Please design the fixed core of a drone's outrunner motor, 1,600 a year. Heights are from its seat on the pod lid.

Below: the lid has a 36.1 mm central hole, and M4 screws come up at (±24, ±27). An 8 × 20 mm oval plug is potted at x −39, its length along y; its 4 mm pins first pass 4.6 mm holes in the lid's rubber grommet. They enter their sockets, 5.6 mm wide at the mouth, in the last 8 mm as the motor is lowered, and must be aligned by then. The electronics under the lid reach up to −9.3.

Above: two 6001 bearings (12 × 28 × 8 mm) lie at 0 to 8 and 20 to 28. The lower one takes 175 N upward thrust. The upper one must slide on a wave washer 27.6 mm across, in 1.5 mm of room. The stator, 60 mm bore and 16 mm high, starts at 11.5; its windings reach down to 8. The spinning ring, 100.8 mm inside, starts at 9. Peak torque is 8 N m, outdoors.

Bearings and stator must share one axis, or the air gap becomes uneven. I turn the piece from 6061-T6 bar, which also carries heat away from the windings.

The lower bearing is a light press in a 27.99 mm seat and pushes up against a shoulder at 8 mm, so metal takes the thrust. The upper seat is 28.01 mm, so its bearing can slide on the washer, which rests on a shoulder at 18.5 mm.

The stator sits on a 59.96 mm tower with a ledge at 11.5 mm. A ring pocket between tower and bearing seats removes weight and leaves walls of about 3 and 2.5 mm.

The 98 mm foot is 7 mm thick, giving the M4 screws 7 mm of thread. At 36 mm radius they share 8 N m as 55 N each. The 36 mm pilot is 8.5 mm long, so it centres the motor before the plug's pins arrive, and it ends 0.8 mm above the electronics. Being round, it leaves the motor free to turn: the grommet's holes set the angle, to 0.3 mm at the pins, which the sockets' mouths take up.

The part in build123d (millimetres):

```python
"""Motor base."""

import math
from build123d import *

MOTOR_SCREW = (24, 27)
PHASE_X = -39
BASE_D = 98
BASE_T = 7
PILOT_D, PILOT_L = 36, 8.5  # the pilot enters the lid before the phase pins meet their sockets
STATOR_BORE = 60
STACK_Z = 11.5
BEARING_D = 28
BEARING_W = 8
TOWER_H = 28
PRELOAD = (23, 27.6, 0.4, 1.5)  # the wave washer under the upper bearing: bore, outside, thickness and its room


def tan(angle):
    return math.tan(math.radians(angle))


def four(x, y):
    return [(x, y), (-x, y), (-x, -y), (x, -y)]


def outline(corners, plane=Plane.XY):
    """A flat face through corners (u, v), or (u, v, radius) where they are rounded."""
    if sum(a[0] * b[1] - a[1] * b[0] for a, b in zip(corners, [*corners[1:], corners[0]])) < 0:
        corners = corners[::-1]
    face = Face(Wire.make_polygon([c[:2] for c in corners]))
    for u, v, radius in (c for c in corners if len(c) > 2):
        face = face.fillet_2d(radius, [face.vertices().sort_by_distance((u, v, 0))[0]])
    return face.moved(plane.location)


def oblong(u0, u1, v0, v1, radius=0, plane=Plane.XY):
    return outline([(u, v, radius) if radius else (u, v) for u, v in ((u0, v0), (u1, v0), (u1, v1), (u0, v1))], plane)


def round_about_z(profile):
    """The half section of a piece that is round about z, from (radius, z)."""
    return outline(profile, Plane.XZ)


def rod(d, start, end, draft=0):
    """A round bar; with draft it narrows toward its end."""
    way = Vector(end) - Vector(start)
    plane = Plane(origin=start, z_dir=way)
    if draft:
        return Solid.make_cone(d / 2, d / 2 - way.length * tan(draft), way.length, plane)
    return Solid.make_cylinder(d / 2, way.length, plane)


def cut(*tools):
    add(list(tools), mode=Mode.SUBTRACT)


def phase_slot(more=0):
    return oblong(PHASE_X - 4 - more, PHASE_X + 4 + more, -10 - more, 10 + more, 3.5 + more)


def motor_base_profile():
    """The lower bearing is a light press fit and takes the thrust; the upper one slides on its preload washer."""
    seat, r, tight, free, shoulder = STATOR_BORE / 2, BASE_D / 2, (BEARING_D - 0.01) / 2, (BEARING_D + 0.01) / 2, TOWER_H - BEARING_W - PRELOAD[3]
    outside = [(PILOT_D / 2 - 0.5, -PILOT_L), (PILOT_D / 2, 0.5 - PILOT_L), (PILOT_D / 2, 0), (r - 7, 0), (r, 4), (r, BASE_T), (seat + 2, BASE_T), (seat + 2, STACK_Z), (seat - 0.02, STACK_Z),
               (seat - 0.02, TOWER_H - 0.5), (seat - 0.5, TOWER_H)]
    inside = [(free + 0.5, TOWER_H), (free, TOWER_H - 0.5), (free, shoulder), (TOWER_BORE / 2, shoulder), (TOWER_BORE / 2, BEARING_W), (tight, BEARING_W), (tight, -1.5), (tight + 0.5, -2),
              (tight + 0.5, -PILOT_L)]
    return outside, inside


BASE_POCKET, TOWER_BORE = (17, 27.5, 3), 24.5  # inner and outer radius and floor of the pocket

outside, inside = motor_base_profile()
with BuildPart() as base:
    revolve(round_about_z(outside + inside), Axis.Z)
    revolve(oblong(BASE_POCKET[0], BASE_POCKET[1], BASE_POCKET[2], TOWER_H, plane=Plane.XZ), Axis.Z, mode=Mode.SUBTRACT)
    extrude(phase_slot(), BASE_T, mode=Mode.SUBTRACT)
    cut(*[rod(4, at, (*at, BASE_T)) for at in four(*MOTOR_SCREW)])

result = base.part
```
